Pressure gauge, regulator, needle valve, solenoid valve and vacuum ejector of a glue dispenser need a housing on the outer side of its left column, which is 115 mm deep and ends 205.5 mm above the housing's lower edge. Measured from that edge and the column's front, the column has M4 threads 18 and 170 mm up, 16 and 99 mm back, and an air tube's grommet, 13 mm across, 126 mm up and 65 mm back; the gauge, needle valve and regulator have panel threads of 42, 12 and 33 mm and are worked from the front, and the regulator with its elbows is 66 mm wide and with its tee 72 mm deep. Solenoid valve and ejector each have two M3 threads in their backs, 15 and 24 mm apart. The air inlet and the solenoid valve's socket, both with 12 mm panel threads, are reached from below. The housing may stand out up to 100 mm, must open for service, and has to bear a hand leaning on it with 100 N; 400 a year are built.

At 400 a year, folded sheet needs no mould. The box is a tray laser-cut from 1.5 mm DC01 steel and powder coated. Its back lies on the column, four walls fold outward, and the outer side is open for fitting and service. A flanged lid closes it, held by two M3 screws through the top and two through the bottom.

It is 78 mm wide, 115 mm deep and 205 mm high. The width holds the 66 mm regulator, and the other two sizes follow the column.

The corners are not welded. Top and bottom walls cross the ends of the front and rear walls with a 0.4 mm gap. A hand's 100 N on the top's free edge would bend the sheet by about 2 mm, so the gap closes first and the top rests on the walls below. Relief cuts of 4.5 mm keep the folds from tearing where they meet. The tube's hole is 14 mm, to clear the grommet.

The model, in FreeCAD:

```python
"""Air box. A tray that lies against the column; the origin is its lower front corner there."""

import FreeCAD as App
import Part
from FreeCAD import Vector

CLEAR = {3: 3.4, 4: 4.5, 5: 5.5, 6: 6.6, 8: 9}  # ISO 273 clearance holes
SHEET, BEND_R = 1.5, 1.5  # all folded covers
RELIEF = 4.5  # corner relief of folded boxes
SEAM = 0.4  # between flanges that meet
BASE_W = 470
COLUMN_W = 35
COLUMN_D = 115
COLUMN_Y = 385
COLUMN_BOLT_Y = (401, 484)
UPPER_DUCT = (450, 426)  # the air tube's grommet in the column
LEAD_HOLE = 10
AIR_W, AIR_H, AIR_LOW = 78, 205, 300
AIR_D = COLUMN_D
LID_SCREW_IN = 12
LID_SCREW_Y = (25, 90)
AIR_RIGHT = -BASE_W / 2 - COLUMN_W
AIR_X = AIR_RIGHT - AIR_W / 2
AIR_SCREW_Z = (318, 470)
GAUGE_Z = 454
SUCK_Z = 403
REGULATOR_Z = 351
GAUGE_CASE, REGULATOR_BUSH, BUSH_D = 42, 33, 12  # panel threads
VALVE_Z, VALVE_HOLES, VENTURI_Z, VENTURI_HOLES = 380, 15, 478, 24
AIR_INLET_AT = (-298, 478)
VALVE_SOCKET_AT = (-316, 415)
UP = Vector(0, 0, 1)
LEFT = Vector(-1, 0, 0)
FRONT = Vector(0, -1, 0)
BACK = Vector(0, 1, 0)


def grid(dx, dy, nx=2, ny=2, at=(0, 0)):
    """A centred rectangular pattern."""
    return [(at[0] + (i - (nx - 1) / 2) * dx, at[1] + (j - (ny - 1) / 2) * dy) for i in range(nx) for j in range(ny)]


def block(xs, ys, zs):
    return Part.makeBox(xs[1] - xs[0], ys[1] - ys[0], zs[1] - zs[0], Vector(xs[0], ys[0], zs[0]))


def holes(points, way, d, depth):
    return [Part.makeCylinder(d / 2, depth, p, way) for p in points]


def rounded(xs, ys, zs, way, r):
    """A block whose two right-hand edges along the way are rounded."""
    body = block(xs, ys, zs)
    edges = [e for e in body.Edges
             if abs(e.CenterOfMass.x - xs[1]) < 0.01
             and abs((e.Vertexes[1].Point - e.Vertexes[0].Point).dot(way)) > 0.01]
    return body.makeFillet(r, edges)


AIR_SCREWS = [(y, z) for y in COLUMN_BOLT_Y for z in AIR_SCREW_Z]
LID_SCREWS = [(AIR_RIGHT - AIR_W + LID_SCREW_IN, COLUMN_Y + y) for y in LID_SCREW_Y]
AIR_REAR_SCREWS = grid(VALVE_HOLES, 0, 2, 1, (AIR_X, VALVE_Z)) + grid(VENTURI_HOLES, 0, 2, 1, (AIR_X, VENTURI_Z))


def inside(x, y, z):
    return Vector(x - AIR_RIGHT, y - COLUMN_Y, z - AIR_LOW)


# right side bent to front and rear
zs = (RELIEF, AIR_H - RELIEF)
upright = rounded((-AIR_W, 0), (0, AIR_D), zs, UP, BEND_R + SHEET).cut(
    rounded((-AIR_W, -SHEET), (SHEET, AIR_D - SHEET), zs, UP, BEND_R))

# right side bent to bottom and top
ys = (RELIEF, AIR_D - RELIEF)
level = rounded((-AIR_W, 0), ys, (0, AIR_H), BACK, BEND_R + SHEET).cut(
    rounded((-AIR_W, -SHEET), ys, (SHEET, AIR_H - SHEET), BACK, BEND_R))

flanges = []
for y in (0, AIR_D - SHEET):
    flanges.append(block((-AIR_W, -RELIEF), (y, y + SHEET), (SHEET + SEAM, AIR_H - SHEET - SEAM)))
for z in (0, AIR_H - SHEET):  # under a hand's weight the top comes to rest on front and rear
    flanges.append(block((-AIR_W, -RELIEF), (0, AIR_D), (z, z + SHEET)))
box = upright.multiFuse([level] + flanges).removeSplitter()

cuts = []
for z, d in ((GAUGE_Z, GAUGE_CASE), (SUCK_Z, BUSH_D), (REGULATOR_Z, REGULATOR_BUSH)):
    cuts += holes([inside(AIR_X, COLUMN_Y, z)], BACK, d + 0.5, SHEET)
cuts += holes([inside(*p, AIR_LOW) for p in (AIR_INLET_AT, VALVE_SOCKET_AT)], UP, BUSH_D + 0.5, SHEET)
cuts += holes([inside(*p, AIR_LOW) for p in LID_SCREWS], UP, CLEAR[3], AIR_H)
cuts += holes([inside(AIR_RIGHT, y, z) for y, z in AIR_SCREWS], LEFT, CLEAR[4], SHEET)
cuts += holes([inside(AIR_RIGHT, *UPPER_DUCT)], LEFT, LEAD_HOLE + 4, SHEET)
cuts += holes([inside(x, COLUMN_Y + AIR_D, z) for x, z in AIR_REAR_SCREWS], FRONT, CLEAR[3], SHEET)

result = box.cut(cuts).removeSplitter()
Part.show(result)
```
